Finger and thumb twirl this part to spin a wooden bead bowl, which it also carries. With the bowl's underside as datum, the bowl's hole is 6.1 mm across, ends at 28 mm, and is countersunk at 90° to 8 mm at the datum. This part is glued into it, and the glue makes the bowl turn and lift with it. A fixed 4 mm pin rises on the axis to a flat top at 63.5 mm. On it rests a hardened 5 mm ball, centred at 66 mm, which must turn with this part and stay in it when the bowl is lifted off. The fixed base lies at −2 mm. A loose lid with a 6.8 mm hole slides over the top and rests with its upper face at 38.5 mm; fingers need 25 mm above that. Loads are 100 N down on the bowl and 50 N sideways at 66 mm. We need 20,000 a year.

Drawn tube, 6 × 0.9 mm, gives grip and bearing in one piece. Its 4.2 mm bore runs on the pin with 0.2 mm of play and needs no cutting. Stainless 304 is ductile enough to form at both ends.

- **Top.** A 5 mm pocket leaves a 0.5 mm wall, which is rolled 35° past the ball's equator and overlaps it by 0.45 mm. The 100 N passes through this rim: to be tested.
- **Foot.** A 45° flare to 8 mm fills the countersink and carries the bowl. Its 6.7 mm mouth finds the pin, and it clears the base by 1.36 mm.
- **Bending.** Even if the pin gave no support, 50 N at 38 mm above the bowl's hole makes 1,900 N mm, or 118 MPa in the tube.

One weakness remains. The ball comes free after 1.43 mm, barely more than the gap under the foot, so a hard fall may loosen it.

The part in CadQuery (millimetres):

```python
"""Spindle. The bowl's weight goes in at the flared foot, and out through the rim that is rolled over the ball."""

from math import asin, cos, degrees, radians, sin, sqrt
import cadquery as cq

GAP = 2  # the bowl runs this far above the base
BASE_H = 21.5
PIN_SEAT_DEPTH = 16.5
PIN_L = 82
SPINDLE_D = 6
SPINDLE_BORE = 4.2  # tube 6 x 0.9 as drawn; the bowl hangs plumb, so the bore only steadies it
FLARE_D, FLARE_ANGLE = 8, 45  # the bowl sits on the tube's flared foot, which also finds the pin
BALL_D = 5  # only its crown stands out
ROLL_ANGLE, ROLL_EDGE_R = 35, 0.45  # the tube's end is rolled this far past the ball's equator, and rounded
PIN_Z = BASE_H - PIN_SEAT_DEPTH
BOWL_Z = BASE_H + GAP
BALL_Z = PIN_Z + PIN_L + BALL_D / 2
SPINDLE_L = BALL_Z - BOWL_Z  # from the bowl's underside to the ball's centre
SPINDLE_WALL = (SPINDLE_D - SPINDLE_BORE) / 2
BALL_SEAT_Z = SPINDLE_L - sqrt(BALL_D**2 - SPINDLE_BORE**2) / 2


def polar(origin, r, angle):
    return (origin[0] + r * cos(radians(angle)), origin[1] + r * sin(radians(angle)))


centre = (0, SPINDLE_L)
flare_l = (FLARE_D - SPINDLE_D) / 2 / sin(radians(FLARE_ANGLE))
foot = (FLARE_D / 2, 0)
flare = polar(foot, flare_l, 90 + FLARE_ANGLE)  # the throat is rounded about this corner

# the rolled edge's rounding touches the outside at edge_angle
edge_r = SPINDLE_D / 2 - ROLL_EDGE_R
edge_angle = ROLL_ANGLE - degrees(asin(ROLL_EDGE_R / edge_r))
edge_centre = polar(centre, edge_r, edge_angle)

spindle = (
    cq.Workplane("XZ")
    .moveTo(*foot)
    .lineTo(*flare)
    .lineTo(SPINDLE_D / 2, SPINDLE_L)
    .threePointArc(polar(centre, SPINDLE_D / 2, edge_angle / 2), polar(centre, SPINDLE_D / 2, edge_angle))
    .threePointArc(
        polar(edge_centre, ROLL_EDGE_R, (edge_angle + ROLL_ANGLE + 90) / 2),
        polar(edge_centre, ROLL_EDGE_R, ROLL_ANGLE + 90),
    )
    .lineTo(*polar(centre, BALL_D / 2, ROLL_ANGLE))
    .threePointArc(polar(centre, BALL_D / 2, ROLL_ANGLE / 2), (BALL_D / 2, SPINDLE_L))
    .lineTo(BALL_D / 2, BALL_SEAT_Z)
    .lineTo(SPINDLE_BORE / 2, BALL_SEAT_Z)
    .lineTo(SPINDLE_BORE / 2, flare[1])
    .threePointArc(
        polar(flare, SPINDLE_WALL, 180 + FLARE_ANGLE / 2),
        polar(flare, SPINDLE_WALL, 180 + FLARE_ANGLE),
    )
    .lineTo(*polar(foot, SPINDLE_WALL, 180 + FLARE_ANGLE))
    .close()
    .revolve(360, (0, 0, 0), (0, 1, 0))
)

result = spindle
```
